This lever pushes a robot's bumper outward and signals a knock. Datum: its pivot; x to the robot's left, y to the rear, z up from the ribs it rests on.

- Pivot post: 3.9 mm across at z 0, 3.5 mm at z 19. A circuit board lies at z 19.2 and must keep the lever on.
- The bumper's inner face touches at (-29.5, -12.4) and moves up to 4 mm toward +y.
- A spring pulls with 2.2 N toward a post at (-25, 10), at z 6.7. Its hook must not climb off.
- An infrared light barrier hangs from the board at (3.3, 21). Its gap is 5 mm in y, open from z 8.7 to 16.7. Break the beam after about 3° of swing, before the bumper has moved 2 mm.
- The total swing is up to 10°, in dusty air.
- 200,000 a year.

Acetal slides on the plastic post without grease. White acetal lets infrared through, so the grade is filled with carbon black.

The lever is 4 mm thick and ends in a 3 mm radius that slides along the bumper. A groove leaves a 1.6 mm floor between two walls, so this arm of the lever cools evenly. A solid tail, 4.6 mm wide and 4 mm thick, would cool much later, with sinks or voids. So the tail has a groove too, from below, as the spring's post and the flag stand on top. It is 1.6 mm wide and 2.4 mm deep, which leaves 1.5 mm walls under a 1.6 mm roof. It starts 4.2 mm behind the pivot, clear of the ribs that the hub rests on.

The hub is 18.7 mm high, which guides the lever well and leaves 0.5 mm to the board, so the lever stays on its post. Its bore tapers with the post, with about 0.1 mm of clearance all the way. The spring's post stands 10 mm behind the pivot and rises 12 mm past the hook, close under the board, so the hook stays on.

A flag 4.4 mm wide stands 21 mm behind the pivot. Its edge starts about 1.1 mm from the beam: 21 x sin 3° = 1.1 mm. By then the bumper has moved about 1.3 mm.

The part in build123d (millimetres):

```python
"""Right bumper arm. It is drawn 0.2 mm above its ribs: z 0 in the brief is z = 37.8 here."""

import math
from build123d import *

DRAFT = 0.6
ROUND_DRAFT = 1.2
BUMPER_IN = 147.6
LEVER_AT, LEVER_Z, LEVER_T, LEVER_TIP_R, LEVER_TIP_ANGLE = (27, -124), 38, 4, 3, 22.5
LEVER_TAIL = 21
LEVER_HOOK = 10
LEVER_POST_D = 2.6
BOARD_Z = 57
LEVER_TOP = BOARD_Z - 0.3  # the board keeps the bumper arms on their pivots, and their springs on their posts


def polar(r, angle, at=(0, 0)):
    return at[0] + r * math.cos(math.radians(angle)), at[1] + r * math.sin(math.radians(angle))


def bearing(a, b):
    return math.degrees(math.atan2(b[1] - a[1], b[0] - a[0]))


def disc(r, *points):
    with BuildSketch() as s:
        with Locations(*points or [(0, 0)]):
            Circle(r)
    return s.sketch


def rect(x0, x1, y0, y1, r=0):
    with BuildSketch() as s:
        with Locations(((x0 + x1) / 2, (y0 + y1) / 2)):
            RectangleRounded(abs(x1 - x0), abs(y1 - y0), r) if r else Rectangle(abs(x1 - x0), abs(y1 - y0))
    return s.sketch


def oblong(size, at=(0, 0), r=0):
    return rect(at[0] - size[0] / 2, at[0] + size[0] / 2, at[1] - size[1] / 2, at[1] + size[1] / 2, r)


def facing_up(faces):
    return Sketch([face if face.normal_at().Z > 0 else -face for face in faces])


def belt(*circles):
    """The outline that runs anticlockwise round circles (x, y, r); a negative radius is a hollow."""
    spans = list(zip(circles, circles[1:] + circles[:1]))
    normals = [bearing(a, b) - math.degrees(math.acos((a[2] - b[2]) / math.dist(a[:2], b[:2]))) for a, b in spans]
    with BuildSketch() as s:
        with BuildLine():
            for k, (a, b) in enumerate(spans):
                turn = (normals[k] - normals[k - 1]) % 360 - 360 * (a[2] < 0)
                ThreePointArc(*[polar(a[2], normals[k - 1] + turn * part, a) for part in (0, 0.5, 1)])
                Line(polar(a[2], normals[k], a), polar(b[2], normals[k], b))
        make_face()
    return facing_up(s.sketch.faces())


def bar(a, b, width):
    return belt((*a, width / 2), (*b, width / 2))


def drafted(sketch, z0, z1, draft=DRAFT, on=Plane.XY):
    """The sketch at z0, extruded to z1 and narrowing on the way."""
    solids = []
    for face in sketch.faces():
        solid = Solid.extrude(Pos(0, 0, z0) * face, (0, 0, z1 - z0))
        if draft:
            solid = solid.draft([f for f in solid.faces() if abs(f.normal_at().Z) < 0.01], Plane((0, 0, z0), z_dir=(0, 0, z1 - z0)), draft)
        solids.append(on * solid)
    return Part(solids)


def waisted(sketch, z0, z, z1, draft=DRAFT, on=Plane.XY):
    """Drafted both ways from the parting at z."""
    return drafted(sketch, z, z0, draft, on) + drafted(sketch, z, z1, draft, on)


def pad(sketch, z0, z1, draft=DRAFT, on=Plane.XY):
    add(drafted(sketch, z0, z1, draft, on))


def cut(*solids):
    add(list(solids), mode=Mode.SUBTRACT)


def pocket(sketch, z0, z1, draft=DRAFT, on=Plane.XY):
    cut(drafted(sketch, z0, z1, draft, on))


def posts(points, d, root, top, draft=ROUND_DRAFT):
    """Round posts, d across at the top."""
    return drafted(disc(d / 2, *points), top, root, -draft)


def make_left_bumper_arm():
    """The bumper pushes its tip, and the flag on its tail breaks a light beam. Carbon black makes it opaque to infrared."""
    tip = polar(BUMPER_IN - LEVER_TIP_R, LEVER_TIP_ANGLE - 90, (-LEVER_AT[0], -LEVER_AT[1]))
    top = LEVER_Z + LEVER_T
    with BuildPart() as arm:
        add(waisted(belt((0, 0, 3.4), (*tip, LEVER_TIP_R)) + bar((0, 0), (0, LEVER_TAIL), 4.6), LEVER_Z, LEVER_Z + LEVER_T / 2, top, 0))
        pad(disc(3.2), top - 1, LEVER_TOP)
        pad(oblong((4.4, 1.8), (0, LEVER_TAIL)), top - 1, BOARD_Z - 4.5)
        add(posts([(0, LEVER_HOOK)], LEVER_POST_D, top - 1, LEVER_TOP, DRAFT))
        pocket(bar((tip[0] * 0.2, tip[1] * 0.2), (tip[0] * 0.96, tip[1] * 0.96), 2.8), top, LEVER_Z + 1.6, 0)
        pocket(bar((0, 5), (0, LEVER_TAIL), 1.6), LEVER_Z, top - 1.6, 0)  # cores the tail from below, clear of the ribs under the hub
        pocket(disc(2.05), LEVER_Z, BOARD_Z)
    return arm.part


with BuildPart() as arm:
    add(make_left_bumper_arm().mirror(Plane.YZ))

result = arm.part
```
